A coil spring of 23 mm outside and 18.6 mm inside diameter stands around a 12 mm steel post and presses a robot's drive wheel down; this part holds its upper end, 83 mm above its lower end, against a thin M12 nut on the post. From below, a guide bush reaches 18 mm into the spring and rises with the wheel, and the part must also stop that bush after 25 mm of travel. The spring pushes with 83 N at rest and 127 N at full travel, the stopped bush with up to 350 N; 120 are needed a year, for dusty indoor use without grease.

Two jobs share one axis: carry the spring and stop the bush. A flanged sleeve does both.

The flange, 24 mm across and 4 mm thick, covers the 23 mm spring and bears on the nut. The sleeve hangs inside the spring and ends where the bush must stop: 83 − 18 − 25 = 40 mm down. At 16.4 mm outside it clears the coils by 1.1 mm all round and keeps them from bowing. The 12.2 mm bore slips over the post and its thread.

The end face is smallest where its outer edge is chamfered, 15.4 mm over 12.2 mm, or 69 mm². There 350 / 69 = 5 MPa, which acetal takes easily. Acetal also runs dry against the spring. The part is turned, drilled and parted from bar, then the flange is faced.

CAD program (CadQuery, mm):

```python
"""Spring seat. Guides the spring, and its end stops the bush; origin on the spring's top."""

import cadquery as cq

HEEL_TRAVEL = (-17, 25)
BUSH_L = 18
SPRING = dict(wire=2.2, outer=23, active_coils=15, free_length=130, fitted_length=83)  # 83 N as fitted
SEAT_FLANGE, SEAT_SPIGOT, SEAT_BORE = (24, 4), 16.4, 12.2
SEAT_L = SPRING["fitted_length"] - BUSH_L - HEEL_TRAVEL[1]


def turned(profile):
    """Revolves a profile of (diameter, z) about Z."""
    points = [(d / 2, z) for d, z in profile]
    return cq.Workplane("XZ").polyline(points).close().revolve(360, (0, 0), (0, 1))


(flange, t), bore, d, long = SEAT_FLANGE, SEAT_BORE, SEAT_SPIGOT, SEAT_L
seat = turned([(bore, -long), (d - 1, -long), (d, 1 - long), (d, 0), (flange, 0), (flange, t), (bore, t)])

result = seat
```
